Where two lengths of track beam meet, their ends must stay in line, or the guide rail on top gets a step. Design the piece that bridges the joint on the beam's outer face.

The beams are hollow sections 250 mm high with 8 mm walls. Each end has two M8 threads through the wall, 60 and 170 mm from the joint and 145 mm above the beam's underside. Foot ribs reach 90 mm above that underside, and a sheet cover begins at 200 mm. Keep between them.

Feet close to the joint carry the weight. What remains is a sideways load of up to 1.5 kN across the joint when the machine on the track slews. It stands in a dusty welding hall. We build 100 a year.

Stiffness decides here, not strength. The sideways load bends the piece over the 120 mm between its inner screws. At 15 mm thick it gives 1,500 × 120³ / (12 × 210,000 × 25,300) = 0.04 mm. At 8 mm it would give almost 0.3 mm, a step that the guide blocks would feel.

It is therefore a plain bar of mild steel plate, 440 × 90 × 15 mm, cut to outline. The 90 mm height leaves 10 mm to the ribs below and to the cover above. The 440 mm length leaves 50 mm beyond the outer holes.

Four 9 mm holes in one row take the M8 screws and give 0.5 mm all round, so the beams can be aligned first and clamped afterwards. Corners are rounded by 5 mm, edges are broken, and the plate is painted.

The part in build123d (millimetres):

```python
"""Splice plate."""

from functools import cache
from build123d import *

CLEAR = {3: 3.4, 4: 4.5, 5: 5.5, 6: 6.6, 8: 9, 10: 11, 12: 13.5, 16: 17.5, 20: 22}
SPLICE_L = 440
SPLICE_H = 90
SPLICE_T = 15
SPLICE_HOLES_X = (60, 170)
ON_Z = (Align.CENTER, Align.CENTER, Align.MIN)
CENTRE = [(0, 0)]
X, Y, Z = Vector(1, 0, 0), Vector(0, 1, 0), Vector(0, 0, 1)


def face(origin, normal, across=None):
    """A work plane; its x is the piece's x, or the piece's y on a plane that faces along x."""
    return Plane(origin, x_dir=across or (Y if abs(Vector(normal).X) > 0.9 else X), z_dir=normal)


def level(z, way=1):
    return face((0, 0, z), Z * way)


def disc(d, z0, z1, on=Plane.XY, at=CENTRE, mode=Mode.ADD):
    with Locations(on), Locations(*[(x, y, z0) for x, y in at]):
        Cylinder(d / 2, z1 - z0, align=ON_Z, mode=mode)


def bore(d, z0, z1, on=Plane.XY, at=CENTRE):
    disc(d, z0, z1, on, at, Mode.SUBTRACT)


def slab(length, width, z0, z1, on=Plane.XY, at=CENTRE, radius=0, mode=Mode.ADD):
    with BuildSketch(on.offset(z0)) as outline:
        with Locations(*at):
            RectangleRounded(length, width, radius) if radius else Rectangle(length, width)
    extrude(outline.sketch, z1 - z0, dir=on.z_dir, mode=mode)


def clear(m, depth, on, at):
    """Clearance holes for screws of size m, down from the plane."""
    bore(CLEAR[m], -depth, 0, on, at)


SPLICE_HOLES = [(s * x, 0) for s in (-1, 1) for x in SPLICE_HOLES_X]


@cache
def make_splice_plate():
    with BuildPart() as plate:
        slab(SPLICE_L, SPLICE_H, 0, SPLICE_T, radius=5)
        clear(8, SPLICE_T, level(SPLICE_T), SPLICE_HOLES)
    return plate.part


result = make_splice_plate()
```
